A laser scanner looks out through a low slot at the front of a delivery robot. It needs a base that lifts it 10 mm off the steel chassis pan and keeps its scan parallel to the floor.

Datum: the scanner's centre on the pan's top face.
- Scanner: 56 mm square, 0.2 kg, four M3 threads 8 mm deep in its underside, on a 44 mm square.
- Pan: 2.66 mm thick, with four M4 nuts under it, 80 mm apart across the robot and 36 along it.
- Room: 56 mm to each side and 31 mm ahead.

The scanner is mounted on its base on the bench, and the pair is then fitted from above. Fitters may slip foil under the base to level it. Loads are small: the scanner's weight and floor vibration. We build 200 robots a year, with one scanner each.

What matters here is that the two faces are parallel: 0.1 mm of error over the 80 mm between the pan screws would shift the scan by 6 mm at 5 m. So the seat is milled from 6061-T6 plate, underside and outline first, then the scanner's face parallel to it.

It is a plain block, 100 × 56 × 10 mm with 5 mm corners. The M3 screws come from below, in counterbores 4 mm deep that sink their 3 mm heads clear of the pan. With M3 × 12 screws, 6 mm of thread enters the scanner, short of the 8 mm holes' ends.

The four 4.5 mm holes for the pan screws lie 12 mm outside the scanner's sides, where a key reaches them from above with the scanner in place.

The model, in CadQuery:

```python
"""Lidar seat."""

import cadquery as cq

CLEAR = {3: 3.4, 4: 4.5, 5: 5.5, 6: 6.6, 8: 9}  # clearance holes
LIDAR_SCREWS = 44
LIDAR_SEAT, LIDAR_SEAT_H, LIDAR_SEAT_SCREWS, LIDAR_SEAT_BORE = (100, 56, 5), 10, (80, 36), (6.5, 4)

length, width, corner = LIDAR_SEAT

seat = (
    cq.Workplane("XY")
    .box(length, width, LIDAR_SEAT_H, centered=(True, True, False))
    .edges("|Z")
    .fillet(corner)
    .faces(">Z")
    .workplane(origin=(0, 0, 0))
    .rarray(*LIDAR_SEAT_SCREWS, 2, 2)
    .hole(CLEAR[4])
    .faces("<Z")
    .workplane(origin=(0, 0, 0))
    .rarray(LIDAR_SCREWS, LIDAR_SCREWS, 2, 2)
    .cboreHole(CLEAR[3], *LIDAR_SEAT_BORE)
)

result = seat
```
